- Holds the wave generator of a small reducer on its motor shaft and keeps grease out of the keyway.
- Datum: the end face of the generator's hub.
- Hub: 14 across, bore 8, with a keyway 3 wide that reaches 5.5 from the axis.
- Shaft: its end lies 0.5 inside the datum, with an M3 thread.
- Turning cup round the hub: 34 bore. Its floor is 11.5 from the datum, and the screw's head, 3 high, must also fit. The cap and its screw go in last, through a 16 hole in the middle of that floor.
- Clamping force about 2 kN; 5,000 rpm in grease.
- Quantity: 400 a year.

The screw can only clamp the hub if something bridges the bore, since the shaft ends 0.5 short of the hub's face. A flat disc does that. It also covers the keyway, which reaches 5.5 from the axis. Dry metal faces let grease creep through, so a film of liquid gasket goes under the disc and under the screw's head. A standard M3 washer, 7 across, would slip into the 8 bore.

I cut it by laser from 4 mm S235 and plate it with zinc. The disc matches the hub at 14 across and clears the cup by 10 all round. It passes the 16 hole in the cup's floor with 1 all round, so it can't be made much larger. With the 3 mm screw head it stands 7 high, which leaves 4.5 to the cup's floor. Over an 8 mm bore, 4 mm of steel barely bends under 2 kN. The single hole is 3.4. At 5,000 rpm such a small, round disc needs no balancing.

The part in CadQuery (millimetres):

```python
"""J6 end cap."""

import cadquery as cq

CLEARANCE = {2: 2.4, 3: 3.4, 4: 4.5, 5: 5.5, 6: 6.6}
END_CAP = 4

hub = 14
tap = 3

result = (
    cq.Workplane("XY")
    .circle(hub / 2)
    .circle(CLEARANCE[tap] / 2)
    .extrude(END_CAP)
)
```
